- Closes the bore of a spring-loaded lock pin and backs up its spring. 1,200 a year.
- Mounts on a flat rail 18 mm high, over a 14 mm bore centred on the rail.
- Two M3 threads, 7 mm deep, lie 10.5 mm either side of the bore, along the rail.
- The pin's head rises until it meets this part at the rail's face. Air at 6 bar then presses it there with about 92 N.
- The spring is 8 mm across. Its lower end sits 6 mm below the rail's face with the pin set, and 2.5 mm below with it lifted. It must be 15 mm long when set.
- The space above the pin must breathe, and an M3 screw must reach the pin's centre from outside.

The spring settles the height. It needs 15 mm when set and the bore offers 6, so the cover has a pocket 9 mm deep and 8.5 mm wide. With 2 mm of metal over it, the cover is 11 mm thick.

A 3.4 mm hole through the middle does two jobs: it vents the space above the pin, and it lets an M3 screw through to draw the pin by hand. The flat face round the pocket stops the pin's head.

Two more 3.4 mm holes, 10.5 mm either side, take M3 x 16 screws, which reach 5 mm into the housing. They share the 92 N easily. The outline is 29 x 17 mm with 3 mm corners, so it stays within the 18 mm rail. I mill it from 6061-T6, with pocket, holes and outline in one set-up, and anodise it.

The part in CadQuery (millimetres):

```python
"""Lock cover."""

import cadquery as cq

small_clear = 3.4
spring_seat_d = 8.5
spring_sunk = 9
cover_l, cover_h, cover_t, cover_r, cover_holes = 29, 17, 11, 3, [(-10.5, 0), (10.5, 0)]

cover = (
    cq.Workplane("XY")
    .box(cover_l, cover_h, cover_t, centered=(True, True, False))
    .edges("|Z")
    .fillet(cover_r)
    .faces("<Z")
    .workplane(origin=(0, 0, 0))
    .cboreHole(small_clear, spring_seat_d, spring_sunk)
    .faces("<Z")
    .workplane(origin=(0, 0, 0))
    .pushPoints(cover_holes)
    .hole(small_clear)
)

result = cover
```
